- Insulating housing over seven small contact jaws in a meter socket, 600 V. It keeps them apart and leaves them open to the meter's blades from the front.
- Datum: centre of the socket's deck; heights count forward from the deck.
- Jaws: in one row at 15.9 mm pitch, 9 mm across the row. They are 8.7 mm wide at height 9, and their tips reach 30. They are already in place when this part goes on.
- The jaws' feet lie on the deck and point to alternate sides of the row. An M4 screw holds each, 11 mm from the row's centre line. Its washer reaches 15.5 mm from that line, and its head stands 4.3 mm above the deck.
- Between each two jaws, the deck has a rib 2.6 thick, 31 long and 12 high.
- Two M4 wing screws at 65 mm either side of centre; the wings are 12 mm across and turn by hand.
- Barriers on the deck leave 37.6 mm across the row.
- Surface paths between jaws should reach 12.7 mm.
- The meter's blades reach in to height 16 at most. A blade that misses its jaw may press here with its share of the 445 N push: 445/13 = 34 N.
- Warm from current, indoors of a rainproof box. 4,000 a year.

Glass-filled polyester (BMC) insulates, stands the heat and doesn't creep under the screws. The carrier is compression moulded, with 1 degree draft.

Each jaw stands in its own pocket, open to the front. The top is at height 34, so the jaws' tips lie 4 mm inside. Walls between pockets are 1.8 mm at the mouth and thicken downward. The pocket's floor is 7 mm thick and takes a blade that misses. A 10 mm window in it passes over the jaw with about 0.5 mm to each leaf.

Under that floor only 6 mm of surface would separate neighbouring windows. Grooves 4 mm deep between them add 8 mm, which makes about 14 mm along the carrier. The deck's ribs stand in these grooves with about 0.45 mm on each side.

The body is 37 mm across and fits between the barriers. Low wings at both ends hold the screws, in 14 mm wells where the 12 mm wings can turn.

The part in build123d (millimetres):

```python
"""Carrier."""

from build123d import *

CLEAR_M4 = 4.5
DRAFT = 1
SMALL_PITCH = 15.9
SMALL_W = 9
SMALLS = [(n * SMALL_PITCH, 1 if n % 2 else -1) for n in range(-3, 4)]
CARRIER_W, CARRIER_H, CARRIER_TOP = 116, 37, 34
POCKET_FLOOR, CARRIER_ROOF, RIB_H = 16, 9, 12
WING_X, WELL_D, WELL_FLOOR = 65, 14, 8
UP = (Align.CENTER, Align.CENTER, Align.MIN)
CUT = Mode.SUBTRACT


def pin(places, d, low, high, mode=CUT):
    with Locations([(x, y, low) for x, y in places]):
        Cylinder(d / 2, high - low, align=UP, mode=mode)


def drafted(places, w, h, start, end, r=0.6, mode=Mode.ADD):
    """Moulded ribs, pads or pockets that narrow from start to end; round if r is half the width."""
    with BuildPart(mode=Mode.PRIVATE) as form:
        with BuildSketch(Plane.XY.offset(start)):
            Circle(r) if r == w / 2 else RectangleRounded(w, h, r) if r else Rectangle(w, h)
        extrude(amount=end - start, taper=DRAFT)
    with Locations(places):
        add(form.part, mode=mode)


WINGS = [(-WING_X, 0), (WING_X, 0)]
RIBS = [(x + SMALL_PITCH / 2, 0) for x, _ in SMALLS[:-1]]


def carrier_hollow():
    """Room for the jaws' feet and screws. The deck's ribs stand in its grooves, which lengthens the way from jaw to jaw."""
    with BuildPart() as room:
        drafted([(0, 0)], CARRIER_W - 5, CARRIER_H - 5, 0, CARRIER_ROOF)
        drafted(RIBS, 3.2, CARRIER_H - 5.5, CARRIER_ROOF, RIB_H + 1)
    return room.part


pockets = [(x, 0) for x, _ in SMALLS]
with BuildPart() as carrier:
    drafted([(0, 0)], CARRIER_W, CARRIER_H, 0, CARRIER_TOP, 1.5)
    drafted([(0, 0)], 2 * WING_X + 19, 19, 0, 11, 2)
    add(carrier_hollow(), mode=CUT)
    drafted(pockets, SMALL_PITCH - 1.8, 26, CARRIER_TOP, POCKET_FLOOR, mode=CUT)
    drafted(pockets, SMALL_W + 1, SMALL_W + 1, POCKET_FLOOR, CARRIER_ROOF, mode=CUT)
    pin([(x, v) for x, _ in SMALLS for v in (-9, 9)], 5.5, POCKET_FLOOR - 0.4, POCKET_FLOOR)  # ejector pads
    drafted(WINGS, WELL_D, WELL_D, 11, WELL_FLOOR, WELL_D / 2, CUT)
    pin(WINGS, CLEAR_M4, 0, WELL_FLOOR)

result = carrier.part
```
